This part joins the porcelain insulator of an outdoor fuse cutout to an IEEE C37.42 crossarm bracket, and it alone carries the whole cutout. The insulator leans 18 degrees, top forward, and has a socket 24 mm wide and 50 mm deep in its back, square to its axis; the bracket's upright M12 or half-inch carriage bolt stands 61 mm behind the centre of the socket's mouth. A tool hung on the cutout pulls with 150 N parallel to the insulator's axis, with a lever of 301 mm about the bolt and 241 mm about the socket's mouth, and 30,000 parts a year must stand decades of rain and frost.

One end has to be a round rod for the socket and the other a level flat for the bracket, with 18 degrees between them. Forging makes both in one piece of S355 steel, without a weld at the bend. The flat's edges have 7 degrees of draft, and the finished part is galvanised.

The rod is 17 mm thick and reaches 45.5 mm into the socket, which leaves 3.5 mm for cement all round. Two dents, 2 mm deep, key it against pulling out and turning. They lie on its top and underside, so the dies can form them. At the socket's mouth the rod sees 150 x 241 / 482 mm³ = 75 MPa.

The flat is 34 mm wide and 8 mm thick, with a 14 mm hole that passes either bolt. Beside the hole, with the rounded edges taken off, the stress is 150 x 301 / 195 mm³ = 232 MPa, below the steel's 355 MPa yield.

CAD program (build123d, mm):

```python
"""Centre insert, with x forward and z up.

The origin is where the rod's axis meets the flat's middle plane, 22 mm along the rod from the centre of the socket's mouth.
"""

from build123d import *

LEAN = 18
ROD_D = 17
FLAT_L = 57
FLAT_T = 8
FLAT_BLEND = 18
ROD_L, DENT_AT, DENT_R, DENT_DEPTH, FORGE_DRAFT = 59, 46, 12, 2, 7
FLAT_W, FLAT_ROOT_W, MOUNT_HOLE = 34, 12, 14  # for the M12 or 1/2 inch bolt of an IEEE C37.42 crossarm bracket
UPWARD = (Align.CENTER, Align.CENTER, Align.MIN)


def turned(point, angle):
    """A point of a side view, turned clockwise about the origin."""
    return Vector(point).rotate(Axis.Z, -angle)


def rounded(corners, plane=Plane.XZ):
    """A face from corners given as (x, y, radius)."""
    with BuildSketch(plane) as face:
        with BuildLine():
            Polyline([c[:2] for c in corners], close=True)
        make_face()
        for x, y, radius in corners:
            if radius:
                fillet(face.vertices().sort_by_distance((x, y))[0], radius)
    return face.sketch


def both_sides(half):
    """A whole outline from its half at +y."""
    return half + [(x, -y, *radius) for x, y, *radius in reversed(half)]


def centre_forging():
    with BuildPart() as forging:
        plan = both_sides([(0, FLAT_ROOT_W / 2, 3), (-FLAT_BLEND, FLAT_W / 2, FLAT_W), (-FLAT_L, FLAT_W / 2, FLAT_W / 2 - 2)])
        extrude(rounded(plan, Plane.XY), FLAT_T / 2, taper=FORGE_DRAFT)
        fillet(forging.edges().group_by(Axis.Z)[-1], 2)
        mirror(about=Plane.XY)
        with BuildSketch(Plane.XY.rotated((0, LEAN, 0))):
            with Locations((ROD_L / 2, 0)):
                SlotCenterToCenter(ROD_L, ROD_D)
            split(bisect_by=Plane.XZ)
        revolve(axis=Axis.X.located(Rot(0, LEAN, 0)))
        Cone(ROD_D / 2 - 0.1, FLAT_T / 2 - 0.5, FLAT_BLEND, rotation=(0, -90, 0), align=UPWARD)
        with BuildSketch(Plane.XZ):  # two dents key the rod in the cement
            with Locations([turned((DENT_AT, side * (ROD_D / 2 + DENT_R - DENT_DEPTH)), LEAN) for side in (1, -1)]):
                Circle(DENT_R)
        extrude(amount=ROD_D, both=True, mode=Mode.SUBTRACT)
    return forging.part


with BuildPart() as insert:
    add(centre_forging())
    with Locations((FLAT_W / 2 - FLAT_L, 0)):
        Hole(MOUNT_HOLE / 2)

result = insert.part
```
